The compressed-air service unit of a robot pedestal needs an upright support on the pedestal's steel floor plate. The unit weighs 4.8 kg, is 90 mm wide, and has two M8 threads in its back on one vertical line, 200 and 480 mm above the plate; its uppermost square body ends at 525 mm, and a round part above that stands clear of the support. The floor plate has a 25 mm hole for an M24 anchor close by: seen from the front, its middle is 60 mm to the left of the line of the threads, and 2 mm in front of the unit's back. Someone working the valve may pull at the upper thread with 200 N, square to the support, and people reach round its edges in a dusty foundry. The yearly need is 400.

A single flat strip does this job: 120 by 540 mm, laser cut from S355 and welded to the floor plate along its lower edge. The width shows 15 mm beside the unit on each side, and the top ends 15 mm above the unit's upper body.

In the place given for the unit, the strip would block the anchor: its left end would reach 12 mm over the hole, and 22 mm into the room of the anchor's 44 mm washer. So strip and unit stand 50 mm further forward: the strip is welded on with its back 40 mm in front of the hole's middle, 18 mm clear of the washer. The model below holds only the strip; its heading gives the welder this place.

The pull sets the thickness. At the foot, 200 N × 480 mm = 96 N m bends a section of 120×8²/6 = 1,280 mm³, which gives 75 MPa, and the top thread moves about 7 mm. With 5 mm plate the stress would be 192 MPa and the movement 28 mm, which feels loose in the hand.

Two 9 mm holes take the M8 screws with some play for the unit's own tolerance. The corners are rounded to 4 mm, and the edges of both faces are broken by 0.4 mm because hands meet them.

CAD program (FreeCAD, mm):

```python
"""Service panel, drawn lying down: y is the height above the floor plate, and the unit's back lies on the face at z = 8.

It is welded on where the middle of the anchor hole lies at x = -60, z = -40."""

import FreeCAD as App
import Part
from FreeCAD import Vector

EDGE = 0.4  # the break of edges that a hand meets: on plate


def dressed(blank):
    """The blank with the cut edges of those faces broken."""
    faces = [f for f in blank.Faces if abs(f.normalAt(0, 0).z) > 0.999]
    return blank.makeChamfer(EDGE, [e for f in faces for e in f.OuterWire.Edges])


def plate(shape, t, holes=()):
    """A flat piece on z = 0; holes are (x, y, diameter)."""
    u0, v0, u1, v1, r = shape
    piece = Part.makeBox(u1 - u0, v1 - v0, t, Vector(u0, v0, 0))
    piece = piece.makeFillet(r, [e for e in piece.Edges if abs(e.CenterOfMass.z - t / 2) < 0.001])
    for x, y, d in holes:
        piece = piece.cut(Part.makeCylinder(d / 2, t + 2, Vector(x, y, -1)))
    return piece


PANEL_SHAPE, PANEL_T, PANEL_HOLES = (-60, 0, 60, 540, 4), 8, [(0, z, 9) for z in (200, 480)]


def make_service_panel():
    return dressed(plate(PANEL_SHAPE, PANEL_T, PANEL_HOLES))


result = make_service_panel()
Part.show(result)
```
